- In a robot joint this piece brings the output's rotation back through the hollow motor to an encoder, and carries the wires in its middle.
- Datum: the output flange's front face.
- Flange: 14.5 mm thick, with a 20 mm bore for a press fit.
- A lip seal for 22 mm runs on it between 50 and 54 mm, and turns with the motor. The shaft is pushed through that seal from the flange's side.
- Tail bearing: 20 x 27 x 4 mm, from 159 to 163 mm.
- Encoder ring: 20 mm bore, from 163 to 170.5 mm, locked by a set screw.
- The motor's shaft turns round it at 2,400 rpm, bore 27 mm.
- Wires: a bundle of about 8 mm that twists as the joint turns, inside a plastic liner of 1 mm wall.
- It drives only encoder and bearing. Grease on one side of the seal; 600 a year.

Almost no torque passes through it, so it can be a thin tube. What counts is that both ends run true and the wires have room.

I turn both ends and grind their seats on a 22 x 2.5 mm tube of stainless 304, which doesn't rust. The body keeps its 22 mm and clears the motor's shaft by 2.5 mm all round.

The front seat is 20.03 mm for the press fit, and its shoulder stops on the flange's back at 14.5 mm. The tail is 19.98 mm, so bearing and encoder ring slip on by hand. It ends flush with the ring at 170.5.

The tail enters the seal first. A 3 mm cone behind it lifts the lip onto the full diameter instead of letting an edge cut it.

The seal's track is hard-chromed. At 2,400 rpm the lip rubs at 2.8 m/s, where it needs about 45 HRC, or 450 HV, and a ground face. Bare drawn tube has only about 200 HV: the lip would wear a groove in it and let grease through to motor and brake. So I turn the tube down to 21.8 mm from 46 to 58 mm, which is 4 mm past the seal on each side, have only that length chromed over size, and plunge-grind it back to 22 mm and Ra 0.2 to 0.8 µm. That leaves 0.1 mm of chrome, of about 900 HV. Its ends are blended into the tube without a step, since the lip slides over the rear one on its way in. The model shows the finished 22 mm, chrome included.

The bore is 17 mm, or 15 inside the liner. That is nearly twice the bundle, so the wires can twist freely. Both mouths are chamfered by 0.5 mm.

The model, in FreeCAD:

```python
"""Output shaft 32. z = 0 lies 13.5 mm behind the output flange's front face, and z runs toward the tail."""

import FreeCAD as App
import Part
from FreeCAD import Vector

GAP = 0.5  # between two links that turn on each other
LEAD = 0.5  # lead-in chamfer
PRESS = 0.03

BOARD_SIDE = None
spigot = 13
flange = 7  # z of the output bearing's inner ring
roller_width = 24  # crossed roller bearing
hub_length = 6  # of its inner ring
spline = 26  # length of the circular spline
plate = 6  # thickness of the bearing plate
stack, end_winding = 25, 7.5  # motor
tube = (22, 17)  # output shaft: outside, bore
tube_seat = 20  # both ends of the output shaft
brake_length = 21

BEARING_WIDTH = 7
LIP = 2
MOTOR_GAP = 1  # from end windings and rotor to the housing and the bearing plate
READER_THICK = 2
READ_GAP = 0.5
RING_THICK = 5
TAIL_WIDTH = 4
TAIL_PLAY = 0.02
CARRIER_LIP = 1

z_tip = -GAP - spigot
z_hub = flange - hub_length
z_roller = flange + 1 + roller_width
z_reducer = z_roller + spline
z_seat = z_reducer + plate
z_stack = z_seat + MOTOR_GAP + end_winding
z_stack_end = z_stack + stack
z_wall = z_stack_end + end_winding + MOTOR_GAP
z_rear = z_wall + BEARING_WIDTH + LIP
z_encoder = z_rear + brake_length
z_track = z_encoder + READER_THICK + READ_GAP
z_tail = z_track + RING_THICK
z_tail_bearing = z_tail + 1 + CARRIER_LIP
z_head = z_tail_bearing + TAIL_WIDTH
z_ring = z_head + READER_THICK + READ_GAP

# A cone leads the shaft seal's lip on
seat, body, tail, end = (tube_seat + PRESS) / 2, tube[0] / 2, (tube_seat - TAIL_PLAY) / 2, z_ring + RING_THICK
cone = z_tail_bearing - LEAD
bore = tube[1] / 2

# The body's 22 mm include 0.1 mm of hard chrome from z = 32.5 to 44.5, ground for the shaft seal's lip
outside = [
    (seat - 0.3, z_tip), (seat, z_tip + 0.8), (seat, z_hub), (body, z_hub),
    (body, cone - 3), (tail, cone), (tail, end - 0.8), (tail - 0.3, end)]
profile = [(bore, z_tip + LEAD), (bore + LEAD, z_tip), *outside, (bore + LEAD, end), (bore, end - LEAD)]
points = [Vector(r, 0, z) for r, z in profile]
section = Part.Face(Part.makePolygon(points + points[:1]))
shaft = section.revolve(Vector(0, 0, 0), Vector(0, 0, 1), 360)

result = shaft
Part.show(result)
```
